On top of a robot's forearm stands a gearmotor that needs a guard. The same part carries a plate with a small camera and an air valve, about 0.3 kg in all.

Measured from the centre of its foot, x rearward, y sideways:
- The motor is 32 mm in diameter and 69 high, with its axis at y 5.
- Four M4 screws at x ±17, y ±17 pass from the top plate down into the plate below, and clamp this part between the two. The lower plate reaches from y -73 to y 39 here; two M6 button heads, 10.5 mm across, stand on it at x -18, y -31 and y 32.
- The motor's 4 mm lead leaves toward the rear at y 5, 44 mm up. It ends in a coupling 12 mm across, which has to pass too. A rubber grommet protects it.
- Indoor use, wiped clean.

Build rate: ten a year.

A guard that is also a post, clamped end to end by four long screws, is simply a piece of tube. I take 50 mm square tube in 6061-T6 with 3 mm walls. It stands between the two screw heads on the lower plate, 0.75 mm from the nearer, and its 44 mm bore leaves 1 mm beside the motor, whose axis is 5 mm off centre. The tie screws run down inside the corners, so the tube needs no threads or flanges.

Sawn to 71 mm, it clears the motor's top by 2 mm. The two sawn ends carry the clamping, so they must be square.

The only other work is one 14 mm hole in the rear wall, at y 5 and 44 mm up, opposite the motor's lead. The 12 mm coupling passes through it, and then the grommet goes in.

The model, in CadQuery:

```python
"""Tower."""

import cadquery as cq

PINION_AT = (-18, 5)
TOWER = 50
TOWER_WALL = 3
TOWER_H = 71
TOWER_HOLE = 14
GEARHEAD = (32, 38)
LEAD_AT = 6

TOWER_GROMMET = (PINION_AT[1], GEARHEAD[1] + LEAD_AT)

result = (
    cq.Workplane("XY")
    .rect(TOWER, TOWER)
    .extrude(TOWER_H)
    .edges("|Z")
    .fillet(2)
    .faces(">Z")
    .workplane(origin=(0, 0, TOWER_H))
    .rect(TOWER - 2 * TOWER_WALL, TOWER - 2 * TOWER_WALL)
    .cutThruAll()
    .cut(
        cq.Workplane("YZ")
        .center(*TOWER_GROMMET)
        .circle(TOWER_HOLE / 2)
        .extrude(TOWER / 2)
    )
)
```
